- Houses the terminals of a robot's gripping tool and carries a 73 g distance sensor under it. 2,000 a year, IP54, moved quickly with the arm.
- Datum: the middle of the lower edge of the mounting face; x across, v up, u outward.
- It bolts to a 60 mm wide plate with two M4 × 14 (x = ±14, v = 17), which enter by up to 6.5 mm, and two 4 mm pins (x = ±10, v = 3.5), 5 mm proud.
- Cable glands M8 × 1 on both sides at v = 13, u = 29. An M8 socket on the −x side at v = 17, u = 49.
- The sensor hangs below on two M3 screws put in from inside, at x = −14 and 2, u = 48, with rubber sealing washers 7 mm across under their heads.
- Inside: a terminal block of 12 × 21 × 10 mm, glued down at u = 29, with room for fingers and wires.
- A 56.4 × 68.4 × 2.5 mm lid with a gasket 0.8 mm thick when fitted closes the top, flush, on four M3 screws spaced 44 × 58 mm.

Threads on four sides and a sealed lid suit a box milled from solid 6061-T6 and anodised. It measures 60 × 72 × 32 mm, as wide as its plate.

The walls differ because their threads do. The sides are 5 mm thick, enough for the M8 glands and socket. The ends are 12 mm thick, since one takes the M4 threads and pins and both take the lid's M3 threads; these stay 3.8 mm clear of the room. The floor is 4 mm thick, with two plain holes for the sensor's screws.

That leaves a room of 50 × 48 × 24.7 mm, with 5.5 mm corners for the cutter. A recess 3.3 mm deep takes lid and gasket flush, on a land 3.5 mm wide at its narrowest.

One pin enters a reamed hole. The other enters a slot 0.02 mm wider and 1 mm longer than the pin, pointing at the first, so their spacing can't jam.

The part in CadQuery (millimetres):

```python
"""Junction box. x runs across, y up and z outward; the brief's datum lies at y = 30, z = 12, so v = y - 30 and u = z - 12."""

import cadquery as cq

DOWEL_SLOT_PLAY, DOWEL_SLOT_RUN = 0.02, 1  # of two pins, the second stands in a slot that is so much wider and longer
GASKET_FITTED = 0.8
PITCH = {2: 0.4, 2.5: 0.45, 3: 0.5, 4: 0.7, 5: 0.8, 6: 1, 8: 1, 10: 1, 12: 1.5, 15: 0.5, 25: 1.5}
CLEAR = {2: 2.4, 2.5: 2.9, 3: 3.4, 4: 4.5, 6: 6.6, 8: 9}
TOOL_W = 60
TOOL_TOP = 62
TOOL_PLATE_T = 12
BOX_L, BOX_H, BOX_WALL, BOX_END, BOX_FLOOR, BOX_CORNER = 72, 32, 5, 12, 4, 0.5
BOX_Z, BOX_Y = TOOL_PLATE_T + BOX_L / 2, TOOL_TOP - BOX_H
LID_T, LID_MARGIN, LID_CORNER, LID_SCREWS = 2.5, 1.5, 4.5, (44, 58)
BOX_SCREWS = ((14, 47), (-14, 47))
BOX_PINS = ((10, 33.5), (-10, 33.5))
BOX_GLAND = (43, 41)
BOX_SOCKET = (47, 61)
SENSOR_SCREWS = ((-14, 60), (2, 60))  # x, z


def drilled(body, plane, places, d, depth):
    return body.copyWorkplane(cq.Workplane(plane)).pushPoints(places).hole(d, depth)


def tapped(body, plane, places, d, depth):
    """Blind threads, drilled two pitches deeper."""
    body = drilled(body, plane, places, d, depth)
    return drilled(body, plane, places, d - PITCH[d], depth + 2 * PITCH[d])


def reamed(body, plane, places, d, depth):
    """Blind pin holes, drilled a little deeper."""
    body = drilled(body, plane, places, d, depth)
    return drilled(body, plane, places, round(d - 0.2, 1), depth + 0.6)


def hole_and_slot(body, plane, places, d, depth):
    """For two pins in a row along x: the first locates in a reamed hole, and the second clocks in a slot."""
    width = d + DOWEL_SLOT_PLAY
    return (
        reamed(body, plane, places[:1], d, depth)
        .copyWorkplane(cq.Workplane(plane))
        .pushPoints(places[1:])
        .slot2D(DOWEL_SLOT_RUN + width, width)
        .cutBlind(-depth)
    )


def on_top(y):
    """Facing up at height y, centred on the box; the plane's own y points toward the plate."""
    return cq.Plane(origin=(0, y, BOX_Z), xDir=(1, 0, 0), normal=(0, 1, 0))


def on_side(y, z, side=-1, x=TOOL_W / 2):
    """On the box's -x side, or on its +x side with side=1; the place's own x points toward the plate."""
    return cq.Plane(origin=(side * x, y, z), xDir=(0, 0, -1), normal=(side, 0, 0))


def rounded_block(y, width, length, corner, height):
    return cq.Workplane(on_top(y)).rect(width, length).extrude(height).edges("|Y").fillet(corner)


# Facing the plate; the plane's own y points down
ON_BACK = cq.Plane(origin=(0, 0, TOOL_PLATE_T), xDir=(1, 0, 0), normal=(0, 0, -1))
LID_RECESS = LID_T + GASKET_FITTED
LID_SEAT = TOOL_TOP - LID_RECESS
LID_THREADS = [(x * LID_SCREWS[0] / 2, y * LID_SCREWS[1] / 2) for x in (-1, 1) for y in (-1, 1)]
BOX_PORTS = [on_side(*BOX_GLAND), on_side(*BOX_GLAND, side=1), on_side(*BOX_SOCKET)]

# The lid's recess, and the room under it
recess = rounded_block(LID_SEAT, TOOL_W - 2 * LID_MARGIN, BOX_L - 2 * LID_MARGIN, LID_CORNER, LID_RECESS)
room = rounded_block(
    LID_SEAT, TOOL_W - 2 * BOX_WALL, BOX_L - 2 * BOX_END, 5.5, LID_RECESS + BOX_FLOOR - BOX_H
)

box = rounded_block(BOX_Y, TOOL_W, BOX_L, BOX_CORNER, BOX_H).cut(recess).cut(room)
box = tapped(box, on_top(LID_SEAT), LID_THREADS, 3, 6.5)
box = tapped(box, ON_BACK, [(x, -y) for x, y in BOX_SCREWS], 4, 7.6)
box = hole_and_slot(box, ON_BACK, [(x, -y) for x, y in BOX_PINS], 4, 6)
for port in BOX_PORTS:
    box = drilled(box, port, [(0, 0)], 8, BOX_WALL + 0.5)
box = drilled(box, on_top(BOX_Y + BOX_FLOOR), [(x, BOX_Z - z) for x, z in SENSOR_SCREWS], CLEAR[3], BOX_FLOOR)

result = box
```
